Needed: a left-handed propeller, with its hub, that slips over an outer-rotor motor. Heights from the duct's outlet plane.
- Thrust 30 N ahead at about 2,800 rpm and 0.3 N m; at least 20 N astern.
- Duct: bore 78.9 at height 30, widening downward; nothing below height 0.
- Drive face at height 21: M3 threads at radius 9.5, 0° and 180°, for M3 x 6 socket screws with 5.5 heads; 6.0 holes, 2 deep, at 90° and 270°.
- Rotor plate: 35.4 across at height 27.3, tapering 0.8° a side to the face; central boss 8.6 across down to 17, a 6 mm head to 15.6.
- Rotor ring: 35.8 across before its coat, at most 36.1 with it, from 27.3 to 46.3.
- Fixed skirt above: 35.8 across, lower edge at 47.5; fixed flange at 50.5.
- Flooded with sea water and sand; changed with a hex key.
- 10,000 a year.

Thrust both ways calls for blade sections alike at both edges. Three blades sweep 77 mm and leave about 1 mm to the duct. Their pitch of 108 mm gives 5 m/s at 2,800 rpm, ahead of the roughly 3 m/s jet that 30 N needs.

PBT-GF30 is stiff and takes up little water. Each blade carries 10 N some 11 mm from the hub; on about 7 mm³ of root section that is 16 MPa, and the root flares further.

The hub's wall is 1.4 mm at the rim, with 0.6° of draft in the bore to pass the ring. Six ribs centre it on the plate with 0.08 mm of play and end below the ring. Screws enter through wells in the tail. Two 5.75 mm spigots enter the plate's holes; they are hollow, so water flushes through them, and two 2 mm drains empty the tail.

The mould parts along the middle of each blade.

The model, in CadQuery:

```python
"""Propeller."""

from math import cos, radians, sin, tan
import cadquery as cq

DRAFT = 0.8
HUB_WALL = 1.4
M3_CLEAR = 3.4
PROPELLER_R, BLADES, PITCH = 38.5, 3, 108
HUB_R, HUB_RIM_Z, HUB_SEAM_Z, HUB_SEAM_STEP, HUB_DRAFT = 19.85, 49.5, 41, 0.1, 0.8
HUB_BORE_DRAFT = 0.6  # the bore passes over the coated flux ring
TAIL_Z, TAIL_TIP_Z = 22, 4
ROOT_R, ROOT_LEAD, ROOT_TRAIL, ROOT_LEAD_Z = 19, 157, 195, 40.2
TIP_LEAD, TIP_TRAIL, TIP_LEAD_Z, TIP_CORNER = 178, 191.5, 29, 2.5
BLADE_EDGE, ROOT_THICK, TIP_THICK = 1.1, 3, 1.7  # measured along the axis
ROOT_BLEND, ROOT_FLARE = 3, 3.2
HUB_RIBS, HUB_RIB_WIDTH, HUB_RIB_PLAY = 6, 1.2, 0.08  # they centre the hub on the end plate and end below the flux ring
TAIL_DRAIN_D, TAIL_DRAIN_CIRCLE_R = 2, 3.3
DRIVE_CIRCLE_R, DRIVE_WELL_D, DRIVE_BOSS_D, DRIVE_FLOOR = 9.5, 6.2, 8.8, 2
VENT_BORE, VENT_BOSS_D, VENT_SPIGOT_D, VENT_SPIGOT_LENGTH = 3.8, 7.2, 5.75, 2
LAMINATION = 0.35
LAMINATIONS = 40
STACK_TOP_Z = 44.8
STACK = LAMINATIONS * LAMINATION
STACK_Z = STACK_TOP_Z - STACK / 2
MAGNET_LENGTH = 15
RING_LAP = 3
PLATE_Z = 21
PLATE_D = 35.4
CHAMFER = 0.3
MAGNET_Z = STACK_Z - MAGNET_LENGTH / 2
RING_Z = MAGNET_Z - RING_LAP


def polar(r, angle, z=0):
    return cq.Vector(r * cos(radians(angle)), r * sin(radians(angle)), z)


def lean(length, angle=DRAFT):
    return length * tan(radians(angle))


def turned(*outline):
    """A body of revolution about z from its (radius, z) corners."""
    return cq.Workplane("XZ").polyline(outline).close().revolve(360, (0, 0, 0), (0, 1, 0))


def post(d, z0, z1, draft=DRAFT):
    """A round post or core pin, d across at z0, that narrows toward z1; a negative draft widens it."""
    return turned((0, z0), (d / 2, z0), (d / 2 - lean(abs(z1 - z0), draft), z1), (0, z1))


def pair(body, r, angle=0):
    """Two copies of a body, opposite each other on a circle about z."""
    return body.translate(polar(r, angle)).union(body.translate(polar(r, angle + 180)))


BLADE_STATIONS = (-0.04, 0.15, 0.5, 0.85, 1.04)
BLADE_ANGLES = [k * 360 / BLADES for k in range(BLADES)]


def blade_line(f):
    """Root and tip of the blade's middle surface, f of the way from the leading to the trailing edge."""
    root, tip = f * (ROOT_TRAIL - ROOT_LEAD), f * (TIP_TRAIL - TIP_LEAD)
    return (polar(ROOT_R, ROOT_LEAD + root, ROOT_LEAD_Z - PITCH * root / 360), polar(PROPELLER_R, TIP_LEAD + tip, TIP_LEAD_Z - PITCH * tip / 360))


def blade():
    """Lens sections, alike at both edges, so that it pulls as well astern as ahead; they flare into the hub."""
    sections = []
    for f in BLADE_STATIONS:
        root, tip = blade_line(f)
        tip = tip + (tip - root) * 0.05
        a, b = (cq.Vector(0, 0, (BLADE_EDGE + (thick - BLADE_EDGE) * 4 * f * (1 - f)) / 2) for thick in (ROOT_THICK, TIP_THICK))
        flare = cq.Vector(0, 0, ROOT_FLARE * (0.25 + 3 * f * (1 - f)))
        faces = []
        for side in (-1, 1):
            start, end = root + a * side, tip + b * side
            blend = (end - start).normalized() * ROOT_BLEND
            faces += [cq.Edge.makeBezier([start + flare * side, start + blend * 0.2, start + blend]), cq.Edge.makeLine(start + blend, end)]
        sections.append(cq.Wire.assembleEdges([*faces, cq.Edge.makeLine(tip - b, tip + b), cq.Edge.makeLine(root + a + flare, root - a - flare)]))
    (lead_root, lead_tip), (trail_root, trail_tip) = ([(p.x, p.y) for p in blade_line(f)] for f in (0, 1))
    plan = (
        cq.Workplane("XY")
        .polyline([lead_tip, lead_root, (0, 0), trail_root, trail_tip])
        .threePointArc(polar(PROPELLER_R, (TIP_LEAD + TIP_TRAIL) / 2), lead_tip)
        .close()
        .extrude(HUB_RIM_Z)
        .edges("|Z")
        .filter(lambda e: e.Center().x < -ROOT_R)
        .fillet(TIP_CORNER)
    )
    return cq.Workplane(obj=cq.Solid.makeLoft(sections)).intersect(plan)


def over_blades():
    """The three wedges between the blades' middle surfaces and the hub's seam."""
    sections = []
    for f in (-0.1, 0.15, 0.5, 0.85, 1.1):
        root, tip = blade_line(f)
        root, tip = root - (tip - root) * 0.01, tip + (tip - root) * 0.15
        rise = polar(2.4 * (f - 0.5), TIP_TRAIL + 90, HUB_RIM_Z - TIP_LEAD_Z)
        sections.append(cq.Wire.makePolygon([root, tip, tip + rise, root + rise], close=True))
    wedge = cq.Workplane(obj=cq.Solid.makeLoft(sections))
    return [wedge.rotate((0, 0, 0), (0, 0, 1), angle) for angle in BLADE_ANGLES]


def hub_body(top_r, top_z, tip_z, draft=HUB_DRAFT):
    """A drafted barrel that closes in a rounded tail."""
    r = top_r - lean(top_z - TAIL_Z, draft)
    return (
        cq.Workplane("XZ")
        .moveTo(0, top_z)
        .lineTo(top_r, top_z)
        .lineTo(r, TAIL_Z)
        .bezier([(r - 0.1, TAIL_Z - 0.5 * (TAIL_Z - tip_z)), (0.55 * r, tip_z), (0, tip_z)], includeCurrent=True)
        .close()
        .revolve(360, (0, 0, 0), (0, 1, 0))
    )


def hub_room():
    """The inside of the hub, round its ribs, screw bosses and vent tubes."""
    foot = TAIL_Z - 6
    seat = PLATE_D / 2 + HUB_RIB_PLAY - lean(RING_Z - foot, HUB_DRAFT)
    room = hub_body(HUB_R - HUB_WALL, HUB_RIM_Z, TAIL_TIP_Z + HUB_WALL, HUB_BORE_DRAFT)
    rib = (
        cq.Workplane("XY", origin=(0, 0, foot))
        .center(seat + 1, 0)
        .rect(2, HUB_RIB_WIDTH + 0.2)
        .extrude(RING_Z - foot - 0.3, taper=HUB_DRAFT)
    )
    for k in range(HUB_RIBS):
        room = room.cut(rib.rotate((0, 0, 0), (0, 0, 1), 30 + k * 360 / HUB_RIBS))
    vent = turned((0, 0), (VENT_BOSS_D / 2 + lean(PLATE_Z), 0), (VENT_BOSS_D / 2, PLATE_Z), (VENT_SPIGOT_D / 2, PLATE_Z),
                  (VENT_SPIGOT_D / 2, PLATE_Z + VENT_SPIGOT_LENGTH - CHAMFER), (VENT_SPIGOT_D / 2 - CHAMFER, PLATE_Z + VENT_SPIGOT_LENGTH),
                  (0, PLATE_Z + VENT_SPIGOT_LENGTH))
    return room.cut(pair(post(DRIVE_BOSS_D, PLATE_Z, 0, -DRAFT), DRIVE_CIRCLE_R)).cut(pair(vent, DRIVE_CIRCLE_R, 90))


def tail_drains():
    return pair(post(TAIL_DRAIN_D, TAIL_TIP_Z + 2 * HUB_WALL, 0, -DRAFT), TAIL_DRAIN_CIRCLE_R, 90)


def make_propeller():
    mouth = post(2 * HUB_R, HUB_RIM_Z, TAIL_Z, -HUB_DRAFT)
    below_seam = cq.Workplane("XY").box(4 * HUB_R, 4 * HUB_R, HUB_SEAM_Z, centered=(True, True, False))
    seam_r = HUB_R + lean(HUB_RIM_Z - HUB_SEAM_Z, HUB_DRAFT) - HUB_SEAM_STEP
    propeller = mouth.faces(">Z").edges().fillet(0.6).cut(below_seam)
    propeller = propeller.union(hub_body(seam_r, HUB_SEAM_Z, TAIL_TIP_Z))
    skirt = mouth.intersect(below_seam)
    for wedge in over_blades():
        propeller = propeller.union(wedge.intersect(skirt))
    one_blade = blade()
    for angle in BLADE_ANGLES:
        propeller = propeller.union(one_blade.rotate((0, 0, 0), (0, 0, 1), angle))
    return (
        propeller.cut(hub_room())
        .cut(pair(post(DRIVE_WELL_D, PLATE_Z - DRIVE_FLOOR, 0, -DRAFT), DRIVE_CIRCLE_R))
        .cut(pair(post(M3_CLEAR, PLATE_Z, PLATE_Z - DRIVE_FLOOR, 0), DRIVE_CIRCLE_R))
        .cut(pair(post(VENT_BORE, PLATE_Z + VENT_SPIGOT_LENGTH, 0, -DRAFT), DRIVE_CIRCLE_R, 90))
        .cut(tail_drains())
    )


result = make_propeller()
```
